This is the upper half of a spinning atomizer on a crop spraying drone. It closes the disc below it, so that liquid leaves only at the rim, and keeps the mist off the motor above.

Datum: the plane of the disc's vane tops, on the axis, z up.
- The disc is acetal and 60 mm across. Its eighteen vanes are 1.3 mm thick on top and end there 29.4 mm from the axis. The cover is carried by them alone.
- The motor's feed neck, 22 mm across, stands still and ends at z = 7 mm. Liquid falls from it.
- The motor's underside is at z = 15 mm.
- 15,000 rpm, up to 10 L/min, fertiliser and pesticides.
- 80,000 a year, never taken off its disc.

Since it stays on its disc for good, I make the cover of acetal too and weld it to the vane tops, with no screws to unbalance it.

The middle is a shallow bowl turned upside down, 12 mm high, which leaves 3 mm under the motor. A 26 mm hole lets the feed neck in with 2 mm to spare all round. The neck ends 3 mm below the bowl's roof, so liquid drops inside, and the sloping wall flings it outward and down onto the vanes.

The underside is flat from 27 mm outward and rests on the last 2.4 mm of each vane. From there a flange runs on to 86 mm across, well past the disc, as a roof between the spray and the motor. It thins to 1.5 mm at its edge, where weight costs most. The edge runs at 68 m/s, so its hoop stress is 1,410 × 68² = 6.5 MPa, low for acetal.

Everything is round and opens downward, so a two-part mould forms it.

The model, in CadQuery:

```python
"""Disc cover."""

import cadquery as cq

SHROUD_D = 86


def turned(profile):
    """The (radius, height) profile revolved."""
    return cq.Workplane("XZ").polyline(profile).close().revolve(360, (0, 0, 0), (0, 1, 0))


def disc_cover_room():
    room = turned([(0, 0), (27, 0), (22, 10), (0, 10)]).edges(">Z").fillet(1.5)
    return room.union(cq.Workplane("XY", origin=(0, 0, 10)).circle(26 / 2).extrude(2))


cover = (
    turned([(0, 0), (SHROUD_D / 2, 0), (SHROUD_D / 2, 1.5), (28.3, 2.8), (23.4, 12), (0, 12)])
    .edges(cq.selectors.NearestToPointSelector((0, 0, 2.8)))
    .fillet(1.5)
    .cut(disc_cover_room())
)

result = cover
```
